A humanoid robot's upper body turns on a round pedestal, and this piece joins the pedestal to the pelvis. The pelvis offers the top edges of two upright plates at z = 0. Each is 6 mm thick, and their middles lie 30 mm in front of the waist axis and 30 mm behind. The edges are flat for 38 mm to either side of the axis and then slope down at about 51 degrees. The pedestal is a ring, 80 mm outside and 58 mm inside, with M4 threads in its foot 26 mm to either side and 23 mm fore and aft. A battery lies below, its top at z = -10. The ears of its sheet covers lie on the outer faces of both plates, 1.5 mm thick, and reach 47 mm to either side of the axis and up to z = -7. With both arms stretched forward under load, expect 70 N m of tipping and 220 N of weight; the waist drive twists with up to 50 N m. Keep within 130 x 140 mm. Twenty a year.

Tipping decides the thickness. Seventy newton metres over the 60 mm between the plates pull up with 1,170 N on one side. The pedestal's screws lie 7 mm inside the plates' middles, so the sheet bends with 8.2 N m. Over the pedestal's 80 mm, 3 mm sheet sees 8,200 / (80 x 9 / 6) = 68 MPa, little more than a third of its yield.

It is laser-cut from 5052-H32, which bends without cracking. The sides turn down by 45 degrees over the plates' shoulders, with an inside radius of 3 mm; these wings also stiffen the sheet from front to back. At 50 degrees they would follow the shoulders more closely, but pass the upper corners of the battery covers' ears by only 0.1 mm, which one degree of overbending takes up; 45 degrees leaves 1 mm. It is 124 mm long.

Four M3 screws go down into the plates, 33 mm to either side, clear of the bends. The pedestal's four M4 screws come up from below. Their 7 mm heads just fit between the plates, with 0.5 mm to spare, and end 6 mm above the battery.

CAD program (build123d, mm):

```python
"""Pelvis deck. Heights count from the floor: the brief's z = 0 is z = 942 here."""

import math
from dataclasses import dataclass, replace
from build123d import *

Z = Vector(0, 0, 1)
BOTH = (1, -1)
ON, UNDER = (Align.CENTER, Align.CENTER, Align.MIN), (Align.CENTER, Align.CENTER, Align.MAX)
CUT = Mode.SUBTRACT


def sin(degrees):
    return math.sin(math.radians(degrees))


def cos(degrees):
    return math.cos(math.radians(degrees))


def frame(origin, z_dir, x_dir=None):
    return Plane(origin=origin, x_dir=x_dir, z_dir=z_dir).location


THREADS = {2: (0.4, 2.4, 3.8, 4.5, 1.5), 2.5: (0.45, 2.9, 4.5, 5, 2), 3: (0.5, 3.4, 5.5, 6, 2.5), 4: (0.7, 4.5, 7, 8, 3), 5: (0.8, 5.5, 8.5, 10, 4)}
SUNK_HEAD = 2.24  # head of ISO 10642, in thread diameters


@dataclass(frozen=True)
class Screws:
    """Like screws: their heads bear at the points and look along way; grip is what they pass before their thread."""
    d: float
    length: float
    grip: float
    points: tuple
    way: Vector
    sunk: float = 0  # depth of the counterbore
    flat: bool = False  # countersunk

    @property
    def piece(self):
        return f"{'Countersunk screw' if self.flat else 'Screw'} M{self.d:g}x{self.length:g}"

    @property
    def seats(self):
        return [frame(p, self.way) for p in self.points]

    def moved(self, at):
        return replace(self, points=tuple((at * Pos(p)).position for p in self.points), way=(at * Pos(self.way)).position - at.position)


def screws(d, length, grip, points, way=Z, **more):
    return Screws(d, length, grip, tuple(Vector(p) for p in points), way, **more)


@dataclass(frozen=True)
class Size:
    side: int  # the square of the case
    corner: float  # its chamfer
    screw: float
    bolt_circle: float
    pilot: float
    horn: tuple  # diameter, thickness
    nose: float  # the horn's face to the case
    flange: float
    tie: float  # corner screws, from the axis
    row: float  # flank holes, from the axis
    lip: float
    bearing: tuple  # crossed roller: bore, outside, width
    reducer: float  # outside diameter
    ring_key: float  # the round keys on its rim
    disc: float  # thickness of a cycloid disc
    cycloid: int  # ratio
    carrier: tuple  # thickness of its flange, diameter of its pins in the discs
    spigot: float  # the carrier's, in the horn
    drive_pins: tuple  # circle, diameter
    centre_screw: tuple  # thread, length, seat below the face
    input_shaft: float
    wheel_teeth: int
    gear_room: float
    gear_bore: float
    sensor_angle: float  # where the output encoder's lead runs
    bulkhead: float
    motor: float  # diameter
    motor_screws: tuple  # thread, distance from the motor's axis
    cover: float
    idler: tuple  # ball bearing: name, bore, outside, inner ring's outside
    board: float
    board_screws: float  # from the axis

    @property
    def half(self):
        return self.side / 2

    @property
    def bore(self):
        return self.side - 4

    @property
    def bearing_top(self):
        return -(self.horn[1] + RUNNING_GAP + self.lip)

    @property
    def bearing_foot(self):
        return self.bearing_top - self.bearing[2]

    @property
    def race(self):
        return sum(self.bearing[:2]) / 2

    @property
    def pin_circle(self):
        return 0.6 * self.reducer

    @property
    def gear_centres(self):
        return MODULE * (self.wheel_teeth + PINION_TEETH) / 2

    @property
    def wheel_phase(self):
        """Turns a gap of the spur wheel toward the pinion."""
        return 180 / self.wheel_teeth - 90

    @property
    def keyway(self):
        """Width, and height above the input's axis."""
        return self.input_shaft - 3 if self.input_shaft > 4 else 1.5, self.input_shaft / 2 + 0.8

    @property
    def motor_face(self):
        return -(self.nose + self.gear_room + self.bulkhead)


RUNNING_GAP = 0.5
MODULE = 0.3
PINION_TEETH = 12
BIG = Size(side=54, corner=3, screw=3, bolt_circle=36, pilot=22, horn=(44, 5.5), nose=32, flange=5, tie=22, row=21, lip=2, bearing=(25, 41, 8), reducer=47, ring_key=5, disc=4,
           cycloid=118, carrier=(4, 6), spigot=10, drive_pins=(17, 4), centre_screw=(5, 12, 3), input_shaft=5, wheel_teeth=51, gear_room=7, gear_bore=36, sensor_angle=128, bulkhead=4,
           motor=30, motor_screws=(2.5, 10), cover=6, idler=("6803", 17, 26, 19.9), board=47, board_screws=19.5)
PELVIS_TOP = 942
PELVIS_PLATE = 6
DECK, DECK_HALF, DECK_LENGTH, DECK_WING, DECK_SLOPE = 3, 39, 124, 22, 45  # at this slope the wings clear the battery covers' ears by 1 mm
DECK_SCREWS = screws(3, 8, DECK, [(i * 33, j * (BIG.half + PELVIS_PLATE / 2), PELVIS_TOP + DECK) for i in BOTH for j in BOTH])
PEDESTAL_SCREWS = screws(4, 10, DECK, [(i * 26, j * 23, PELVIS_TOP) for i in BOTH for j in BOTH], -Z)


def span(width, middle=0):
    return middle - width / 2, middle + width / 2


def prism(sketch, plane, start, end, mode=Mode.ADD):
    extrude(plane.offset(start) * sketch, end - start, dir=plane.z_dir, mode=mode)


def clearance(*sets):
    """Through holes for these screws, with their counterbores or countersinks."""
    for s in sets:
        _, hole, _, counterbore, _ = THREADS[s.d]
        with Locations(*s.seats):
            Cylinder(hole / 2, s.grip, align=UNDER, mode=CUT)
            if s.sunk:
                Cylinder(counterbore / 2, s.sunk, align=ON, mode=CUT)
            if s.flat:
                Cone(hole / 2, SUNK_HEAD * s.d / 2, (SUNK_HEAD * s.d - hole) / 2, align=UNDER, mode=CUT)


def bent_section(points, thick):
    """A sheet's section: its middle line through the points, each bend with an inside radius of one thickness."""
    with BuildSketch() as sketch:
        with BuildLine() as middle:
            FilletPolyline(*points, radius=1.5 * thick)
        trace(middle.line, line_width=thick)
    return Sketch([sketch.sketch.clean().face()])


def deck_line():
    corner, z = DECK_HALF + 3, PELVIS_TOP + DECK / 2
    tip = (corner + DECK_WING * cos(DECK_SLOPE), z - DECK_WING * sin(DECK_SLOPE))
    return [(-tip[0], tip[1]), (-corner, z), (corner, z), tip]


with BuildPart() as deck:
    prism(bent_section(deck_line(), DECK), Plane.XZ, *span(DECK_LENGTH))
    clearance(DECK_SCREWS, PEDESTAL_SCREWS)

result = deck.part
```
